The cast outer arm of a SCARA robot is open on top. Design what closes it over motors, belts and boards. Origin: elbow axis; x toward the tool, mm.

- Casting's rim: x -69 to 339, about 140 at its widest, narrowing to the tool. It stands at height 67 over the elbow and falls 4.6° forward.
- Four posts, tops at height 72 at (47, ±55) and 54 at (219, ±44), with M4 screws from below.
- Tallest motor: 40 mm square, height 126, centred near (85, 23).
- Cable plate, 89 × 56, through (1, 0, 135), rising 18° forward. Along its slope it reaches 64 behind that point and 25 in front; its rear corners are cut off. User panel, 64 × 50, centred at (140, 0, 148), falling 14.5°. Both are fixed to the arm and stay accessible.
- Tool shaft at x = 275, with a 28 mm rubber buffer from height 98 to 108 round it. A 39 mm collar on the shaft comes down to height 112.
- Flame-retardant, white, easy to wipe. It must not rest on the rim. 300 a year.

Screw posts, three openings and a skin curved both ways come in one moulding; a formed sheet would need posts glued in and windows cut. That justifies a mould even at 300 a year. The material is flame-retardant PC-ABS, 2.6 mm thick.

The lower edge follows the casting's rim at a 1 mm gap. The cover stands on its four screw posts only, so small errors in the cast rim cannot rock it. Four feet could still rock on uneven posts, so the tops of the casting's posts are milled to height. Each 9 mm post holds an M4 insert 8 mm long.

The skin rises to a crown near height 160 over the motors and user panel, then falls to the nose. The two windows are 1 mm larger all round than their plates, but 1.8 mm at the cable plate's front edge, with 1.5° of draft, and are cut straight up although the plates slope. The mould therefore opens in one direction without slides. A shallow recess surrounds the user panel. The shaft's hole is 30 mm, 1 mm clear of the buffer, in a 40 mm dish into which the shaft's collar can come down.

The part in FreeCAD (millimetres):

```python
"""Cover."""

import math
import FreeCAD as App
import Part
from FreeCAD import Vector

DRAFT = 1.5


def polar(radius, angle, centre=(0, 0)):
    return centre[0] + radius * math.cos(math.radians(angle)), centre[1] + radius * math.sin(math.radians(angle))


def both_sides(*points):
    return [(x, side * y) for x, y in points for side in (-1, 1)]


def tan(angle):
    return math.tan(math.radians(angle))


def slope(x, z, angle):
    """The plane through (x, 0, z) that rises toward +x at angle."""
    return App.Placement(Vector(x, 0, z), App.Rotation(Vector(0, 1, 0), -angle))


def revolved(profile, at=(0, 0)):
    """The solid of revolution about z of an outline of (radius, z)."""
    face = Part.Face(Part.makePolygon([Vector(r, 0, z) for r, z in profile + profile[:1]]))
    return face.revolve(Vector(0, 0, 0), Vector(0, 0, 1), 360).translated(Vector(at[0], at[1], 0))


def rod(d, z0, z1, at=(0, 0), draft=0.0):
    """A cylinder; with draft it has the diameter d at z1 and widens toward z0."""
    return revolved([(0, z0), (d / 2 + abs(z1 - z0) * tan(draft), z0), (d / 2, z1), (0, z1)], at)


def outline(corners, grow):
    """A closed wire in XY through rounded corners (x, y, radius), moved out by grow."""
    points, spans = [Vector(x, y, 0) for x, y, _ in corners], []
    for k, p in enumerate(points):
        r = corners[k][2]
        a = (points[k - 1] - p).normalize()
        b = (points[(k + 1) % len(points)] - p).normalize()
        half = a.getAngle(b) / 2
        inward = (a + b).normalize()
        centre = p + inward * (r / math.sin(half))
        start, end = p + a * (r / math.tan(half)), p + b * (r / math.tan(half))
        scale = (r + grow) / r
        spans.append((centre + (start - centre) * scale, centre - inward * (r + grow), centre + (end - centre) * scale))
    edges = []
    for k, (start, middle, end) in enumerate(spans):
        edges.append(Part.Arc(start, middle, end).toShape())
        edges.append(Part.LineSegment(end, spans[(k + 1) % len(spans)][0]).toShape())
    return Part.Wire(edges)


ARM2 = 275
NOSE = (ARM2, 0)


class Ring:
    """One outline of the outer arm: z high over the elbow, falling by tilt; from back to front; half widths behind, midway and in front."""

    def __init__(self, z, tilt, back, front, rear, middle, nose, tail, droop=0):
        self.z = z
        self.tilt = tilt
        self.back = back
        self.front = front
        self.rear = rear
        self.middle = middle
        self.nose = nose
        self.tail = tail  # length of the rounded back
        self.droop = droop  # how far the back hangs under the ring's plane


SEAM = Ring(68, -4.6, -69, 339, 69, 66, 47, 69)
CREASE = Ring(122, -9.5, -67, 329, 67, 64, 43, 67, 21)
DOME = [CREASE] + [Ring(CREASE.z + h, CREASE.tilt, b, f, r, m, n, t, CREASE.droop) for h, b, f, r, m, n, t in (
    (5, -48, 324, 61, 55.5, 39.5, 54), (13, -22, 316, 54, 49.5, 35.5, 42), (23, 4, 302, 49.5, 47, 32, 36), (33, 24, 277, 46, 45, 30, 34),
    (42, 42, 238, 41, 41, 29, 32), (49, 62, 197, 33, 35, 26, 28), (53, 82, 166, 22, 24, 20, 20), (54, 98, 146, 11, 12, 11, 11))]
COVER_WALL = 2.6
DECK = 54
COVER_SCREWS = [(both_sides((219, 44)), DECK), (both_sides((47, 55)), 72)]  # places, top of the casting's post


def ring_points(ring):
    """Twenty points round a ring, from its back along -y to the nose and back again."""
    tail_x, nose_x = ring.back + ring.tail, ring.front - min(1.5 * ring.nose, 0.3 * (ring.front - ring.back))
    belly = 4 * ring.middle - 2 * (ring.rear + ring.nose)
    half = [(tail_x - ring.tail * c, ring.rear * s) for c, s in (polar(1, a) for a in (0, 30, 60, 90))]
    half += [(tail_x + (nose_x - tail_x) * f, ring.rear + (ring.nose - ring.rear) * f + belly * f * (1 - f)) for f in (0.25, 0.5, 0.75, 1)]
    half += [(nose_x + (ring.front - nose_x) * c, ring.nose * s * (0.93 + 0.07 * s ** 4)) for c, s in (polar(1, a) for a in (55, 25, 0))]
    return [Vector(x, y, ring.z + x * tan(ring.tilt) - ring.droop * (max(10 - x, 0) / 77) ** 2) for x, y in [(x, -y) for x, y in half] + half[-2:0:-1]]


def ring_wire(points):
    steps = [36, 36, 36, 54, 54, 54, 54, 34, 24, 17]
    parameters = [0.0]
    for step in steps + steps[::-1]:
        parameters.append(parameters[-1] + step)
    curve = Part.BSplineCurve()
    curve.interpolate(Points=points, PeriodicFlag=True, Parameters=parameters)
    return Part.Wire([curve.toShape()])


def inside_of(rings, wall):
    """The rings of the room in a shell: each point moved in by wall. The room runs 1 past the open first ring."""
    grid, rooms = [ring_points(r) for r in rings], []
    for i, points in enumerate(grid):
        room = []
        for k, p in enumerate(points):
            along = (points[(k + 1) % 20] - p).normalize() + (p - points[k - 1]).normalize()
            ways = [(b[k] - a[k]).normalize() for a, b in zip(grid, grid[1:])][max(i - 1, 0):i + 1]
            inward = (ways[0] + ways[-1]).cross(along).normalize()
            q = p + inward * wall
            if i == 0:
                q = Vector(q.x, q.y, rings[0].z + q.x * tan(rings[0].tilt) - 1)
            if i == len(grid) - 1:
                q = p + Vector(-along.y, along.x, 0).normalize() * (wall / 3)
                q = Vector(q.x, q.y, rings[-1].z + q.x * tan(rings[-1].tilt) - wall)
            room.append(q)
        rooms.append(room)
    return rooms


def hull(grid, creases=()):
    """A smooth solid through rings of points, with a sharp edge along each ring named in creases."""
    wires, ends = [ring_wire(points) for points in grid], [0, *creases, len(grid) - 1]
    faces = []
    for a, b in zip(ends, ends[1:]):
        faces += Part.makeLoft(wires[a:b + 1], False, b - a == 1, False, 8).Faces
    skin = Part.makeCompound(faces + [Part.Face(wires[0]), Part.Face(wires[-1])])
    skin.sewShape()
    solid = Part.Solid(skin.Shells[0])
    if not solid.isValid():
        solid.fix(1e-7, 1e-7, 1e-7)
    return solid


SEAT = slope(1, 135, 18)  # top of the cable plate
USER = slope(140, 148, -14.5)  # top of the user panel
SEAT_T, SEAT_PLATE = 3, [(-64, -13, 40), (-55, -28, 10), (26, -28, 14), (26, 28, 14), (-55, 28, 10), (-64, 13, 40)]
USER_PANEL = [(-32, -25, 7), (32, -25, 7), (32, 25, 7), (-32, 25, 7)]
WINDOW_GAP, PANEL_RECESS, PANEL_RECESS_Z = 1, 4.5, 1  # a shallow recess runs round the user panel
SHAFT_HOLE, SHAFT_DISH, SHAFT_DISH_Z = 30, 40, 105
POST_OUTER, INSERT_D, INSERT_LENGTH = 9, 5, 8  # the cover's screw posts


def window(plane, corners, grow, z0, z1):
    """An opening along z round a plate on a slanted plane: grow wider than the plate, from z0 to z1 over it, with draft."""
    x_dir = plane.Rotation.multVec(Vector(1, 0, 0))
    rims, flat = [], [(x * x_dir.x, y, r) for x, y, r in corners]
    for z in (z0, z1):
        wire = outline(flat, grow + z * tan(DRAFT))
        rims.append(wire.transformGeometry(App.Matrix(
            1, 0, 0, plane.Base.x,
            0, 1, 0, 0,
            x_dir.z / x_dir.x, 0, 1, plane.Base.z + z,
            0, 0, 0, 1)))
    return Part.makeLoft(rims, True, True)


def cover_outside():
    return hull([ring_points(r) for r in (SEAM, *DOME)], creases=[1])


def cover_openings():
    r, dish = SHAFT_HOLE / 2, SHAFT_DISH / 2
    shaft = revolved([(0, SHAFT_DISH_Z - 14), (r - 0.4, SHAFT_DISH_Z - 14), (r, SHAFT_DISH_Z), (dish - 2, SHAFT_DISH_Z), (dish, SHAFT_DISH_Z + 2), (dish + 6, SHAFT_DISH_Z + 30), (0, SHAFT_DISH_Z + 30)], NOSE)
    return [window(SEAT, SEAT_PLATE, WINDOW_GAP, -12, 30), window(USER, USER_PANEL, WINDOW_GAP, -8, 30), window(USER, USER_PANEL, PANEL_RECESS, PANEL_RECESS_Z, 30), shaft]


def cover_room():
    """The room under the cover: its wall follows the skin down to the two plates and round the shaft."""
    dish, floor = SHAFT_DISH / 2 + COVER_WALL, SHAFT_DISH_Z - COVER_WALL
    posts = []
    for at, top in COVER_SCREWS:
        for p in at:
            bore = revolved([(0, top - 1), (INSERT_D / 2, top - 1), (INSERT_D / 2, top + INSERT_LENGTH), (INSERT_D / 2 - 0.6, top + 60), (0, top + 60)], p)
            posts += rod(POST_OUTER, 135, top, p, 0.6).cut(bore).Solids
    room = hull(inside_of([SEAM, *DOME], COVER_WALL), creases=[1])
    return room.cut([
        window(SEAT, SEAT_PLATE, WINDOW_GAP + COVER_WALL - 0.4, -SEAT_T + 0.6, 30),
        window(USER, USER_PANEL, PANEL_RECESS + COVER_WALL - 0.4, PANEL_RECESS_Z - COVER_WALL + 0.2, 30),
        revolved([(0, floor), (dish - 2, floor), (dish, floor + 2), (dish + 6.5, floor + 32), (0, floor + 32)], NOSE),
        *posts])


cover = cover_outside().cut(cover_openings())
cover = cover.cut(cover_room())

result = cover
Part.show(result)
```
